- A tube that sticks out of a robot's mouth. The saxophone and its holder hang from it.
- Datum: the front face of the 6 mm stainless flange behind it, to which it is joined for good. The flange has a 19 mm hole.
- The instrument's neck cork, 16 mm across, passes right through; the neck behind the cork is 18.4 mm and stays outside.
- Holder: a split collar, 20 mm long with a 25 mm bore, normally 54 to 74 mm ahead of the datum. For tuning it must clamp up to 4 mm either way.
- The collar is 36 mm across where it meets the tube and should look like one piece with it.
- A trim ring of 37 mm bore surrounds the tube at the mouth.
- Load: a push on the instrument bends the clamped end with 70 N m.
- In sight and touched by visitors; six a year.

It is a round part under bending, seen and touched, and welded to a stainless flange: so turned stainless 304, polished after welding.

The front 26 mm are a nose of 24.95 mm, a close fit for the collar. The rest is 36 mm across, so the collar lies flush with it and the trim ring passes over. The nose begins at the collar's rearmost place, 50 mm ahead of the flange. Pulled 4 mm forward, the collar overhangs the nose by 2 mm and still grips 18 mm. But in its normal place it leaves a groove 4 mm wide and 5.5 mm deep between itself and the 36 mm part, and 8 mm wide when pulled forward, and with that left open the two would not look like one piece. So a loose ring of stainless 304, 36 mm across with a 25 mm bore and polished like the tube, fills the groove. The instrument is tuned without it. Then the collar comes off, the ring is turned down from 8 mm to the width of the groove and slipped on the nose, and the collar goes back against it. For the normal place it is 4 mm wide, with its outer edges rounded to 0.3 mm for visitors' fingers; a narrow joint line shows on each side of it. The ring is a piece of its own, to be drawn and listed separately; the model below is the tube alone.

Through the nose the bore is 19 mm, which gives the cork 1.5 mm all round. The wall of 3 mm there is the weakest section: 70,000 N mm / 1,010 mm³ = 69 MPa, a third of the yield. The rear 34 mm are bored out to 27 mm, and the 4.5 mm wall that remains sees about 22 MPa at the weld.

The model, in CadQuery:

```python
"""Mouth fitting. x runs along the tube toward the flange, whose front face, the datum, is at x = 34."""

import cadquery as cq

NOSE = -40
NOSE_D = 25
COLLAR_L = 20
FITTING_D = 36
FLANGE_X = 34
TUNING = 4
FITTING_BORES = (19, 27)

r, nose, end, step, (narrow, wide) = FITTING_D / 2, NOSE_D / 2 - 0.025, NOSE - TUNING / 2, NOSE + COLLAR_L + TUNING, [d / 2 for d in FITTING_BORES]

# The loose ring between shoulder and collar is a piece of its own
result = (
    cq.Workplane("XY")
    .polyline([
        (end, narrow), (end, nose - 0.5), (end + 0.5, nose), (step, nose), (step, r - 1),
        (step + 1, r), (FLANGE_X, r), (FLANGE_X, wide), (0, wide), (0, narrow),
    ])
    .close()
    .revolve(360, (0, 0, 0), (1, 0, 0))
)
```
